One nut clamps the coil housing of an outdoor air valve onto its core, and the pilot exhaust leaves through it. Take the seat in the housing as datum, z outward.

The seat is the floor of a recess 10.2 mm across and 4.5 mm deep. In its middle an O-ring recess opens, 8.6 mm across at the edge. The core's stem is 6.35 mm thick up to z=0.2, then has an M5 x 0.5 thread from z=1.5 to its end at 5.4. Air comes out of that end through a filter.

The nut must hold 1,200 N, which takes about 1.2 N m. It may stop at any angle, and air must still get out. Hose water must not hit the filter directly. A fitter should be able to undo it with something from any toolbox. We make 3,000 valves a year, one nut in each.

Water comes from outside and air from inside, so I make a cap nut with a closed end and let the air out sideways. It is turned from stainless 303.

The flange, 10 mm across and 4.5 thick, fills the recess. It bears on a ring from 8.6 to 10 mm, or 20 mm²: 1,200 N gives 59 MPa. A 6.6 mm mouth, 0.7 deep, clears the stem's shoulder. About 3.6 mm of thread engage, seven turns at 0.5 mm pitch.

Beyond the flange the nut is an 8 mm stub, 16.5 mm long in all, with 1.4 mm of metal over the end of its bore as a hood for the filter.

A 3 mm hole goes right across at z = 14. It lets the air out on two sides, and takes a plain 3 mm bar for tightening, so the stub needs no flats. Its edge lies 7.1 mm beyond the stem's end, so the bar cannot touch the filter.

Hose water sets the nut's length. The hood stops a jet from straight behind, but one can still slant in through the cross hole from the closed end. The steepest jet drops 3 mm through the 1.75 mm wall, so it drops 6.4 mm more over the 3.75 mm to the filter's far edge. The hole's edge must lie further out than that, and at 7.1 mm it does. A nut 10.2 mm long, with the hole at z = 7.7, would have the edge only 0.8 mm beyond the 3 mm filter, and jets at about 12° to 57° from the hole's axis would hit it directly.

The price is a deeper bore. With the closed end up, water could stand 7.1 mm deep over the filter and freeze there, so the fitting instructions must ask for this nut to lie level or point down.

The part in CadQuery (millimetres):

```python
"""Retainer."""

import cadquery as cq

CHAMFER = 0.5
M5 = 5
M5_CORE = 4.5
RETAINER_D, RETAINER_T, STUB_D, RETAINER_L = 10, 4.5, 8, 16.5  # tightened to 1.2 N m
RETAINER_MOUTH = (6.6, 0.7)
RETAINER_TAP = 6.2
RETAINER_HOLE = 15.1
EXIT_D = 3
EXIT_Z = 14  # so far out that no jet slants in onto the filter
X = cq.Vector(1, 0, 0)
Z = cq.Vector(0, 0, 1)


def hole(piece, plane, *steps):
    """Cuts a stepped hole into the piece in hand; each step is (diameter, depth)."""
    for d, depth in steps:
        piece = piece.cut(cq.Workplane(plane).circle(d / 2).extrude(depth))
    return piece


stub = cq.Workplane("XY").circle(STUB_D / 2).extrude(RETAINER_L).faces(">Z").edges().chamfer(CHAMFER)
nut = cq.Workplane("XY").circle(RETAINER_D / 2).extrude(RETAINER_T).union(stub)
nut = hole(nut, cq.Plane.XY(), RETAINER_MOUTH, (M5, RETAINER_TAP), (M5_CORE, RETAINER_HOLE))
nut = hole(nut, cq.Plane(origin=(STUB_D / 2, 0, EXIT_Z), xDir=-Z, normal=-X), (EXIT_D, STUB_D))

result = nut
```
